A small hand crank turns on a camshaft through a freewheel in its hub. We need the piece that closes the open outer side of that hub and keeps the crank from coming off.

Measure from the hub's outer face, outward. The shaft is 6 mm in diameter with two flats 4.6 mm apart, and it ends 1.9 mm out. The freewheel's pocket is 18.6 mm across at its widest. The hub must stay free to turn against your part. The handle's knob, 8.5 mm in diameter, circles at 15 mm radius and starts 0.3 mm out. The load is a light outward pull by hand. It is in full view, indoors; 100 a year.

The part sits between two circles: it must cover an 18.6 mm pocket and stay inside the knob's path, whose inner edge is at 15 − 4.25 = 10.75 mm radius. A 20 mm disc overlaps the pocket's rim by 0.7 mm and clears the knob by 0.75 mm.

At 1.6 mm thick it ends flush with the shaft and leaves 0.3 mm for the hub to turn. Its hole follows the shaft's two flats with 0.1 mm all round for glue, so the disc turns with the shaft.

It is solid PLA, printed with the outer face on the bed, which gives the visible side the smoothest finish. A 0.4 mm chamfer breaks that face's outer edge.

CAD program (CadQuery, mm):

```python
"""Hub disc. Origin on the axis, in the disc's outer face, 1.9 mm out from the hub's; x runs inward, toward the hub."""

import cadquery as cq

glue = 0.1  # all round the shaft
lead_in = 0.4
shaft_d = 6
shaft_flat = 2.3
disc_d, disc_t = 20, 1.6


def shaft_section(gap=0):
    """The shaft's section, larger all round by the gap: its two flats key the disc."""
    return (
        cq.Sketch()
        .circle(shaft_d / 2 + gap)
        .rect(2 * shaft_d, 2 * (shaft_flat + gap), mode="i")
    )


disc = (
    cq.Workplane("YZ")
    .circle(disc_d / 2)
    .extrude(disc_t)
    .faces("<X")
    .edges()
    .chamfer(lead_in)
)
bore = cq.Workplane("YZ").placeSketch(shaft_section(glue)).extrude(disc_t)

result = disc.cut(bore)
```
